Dirt from an open water tank must be kept out of a pump whose narrowest passages downstream are a 3.2 mm bore and two 4.5 mm jets. The pump's inlet is a plastic neck facing down, 34 mm inside and 40 mm outside at its end. Two bosses for 2.9 mm tapping screws stand 33 mm either side of its axis, their faces 4 mm above the neck's end. The tank's floor is 45 mm below that end. About 36 L/min flows in, and any loss here costs the pump head. The screen is rinsed weekly and comes off now and then. The product has one; 4,000 a year.

Slots 2.2 mm wide stop any round grain that could block the 3.2 mm bore; a thin flake or fibre can still pass edgewise. Eight of them at 4 mm pitch, crossed by one 2 mm bar that ties the thin strips together, leave about 435 mm² open. At 36 L/min the water passes them at 1.4 m/s, which is only 0.1 m of dynamic head out of the pump's total.

The slots are in the floor of a shallow cup, 2 mm thick, that fits over the neck's end with 0.2 mm to spare, so no coarse grain gets round the side. Two ears, level with the cup's rim, lie on the bosses and take the screws.

The piece is moulded in polypropylene, which does not corrode. Blades on the core form the slots in a straight pull, so nothing is cut afterwards.

The part in OpenSCAD (millimetres):

```openscad
// Inlet screen.

$fn = 96;

WALL = 3;  // of the pump's neck
INLET_R = 17;
SCREEN_EAR = 33;
SCREEN_H = 6;
SCREEN_T = 2;
SCREEN_PITCH = 4;
eps = 0.01;

r = INLET_R + WALL + 0.2;

module ears() {
    difference() {
        hull()
            for (x = [-SCREEN_EAR, SCREEN_EAR])
                translate([x, 0]) circle(d = 9);
        for (x = [-SCREEN_EAR, SCREEN_EAR])
            translate([x, 0]) circle(r = 1.6);
    }
}

module slits() {
    difference() {
        intersection() {
            for (i = [-3.5 : 3.5])
                translate([i * SCREEN_PITCH, 0])
                    square([2.2, 2 * INLET_R], center = true);
            circle(r = INLET_R - 0.5);
        }
        square([2 * INLET_R, SCREEN_T], center = true);
    }
}

// z = 0 is the rim
difference() {
    union() {
        translate([0, 0, -SCREEN_H])
            cylinder(h = SCREEN_H, r1 = r + SCREEN_T, r2 = r + SCREEN_T + 0.2);
        translate([0, 0, -SCREEN_T])
            linear_extrude(height = SCREEN_T) ears();
    }
    translate([0, 0, -(SCREEN_H - SCREEN_T)])
        cylinder(h = SCREEN_H - SCREEN_T + eps, r1 = r, r2 = r + 0.2);
    translate([0, 0, -SCREEN_H - eps])
        linear_extrude(height = SCREEN_H + 2 * eps) slits();
}
```
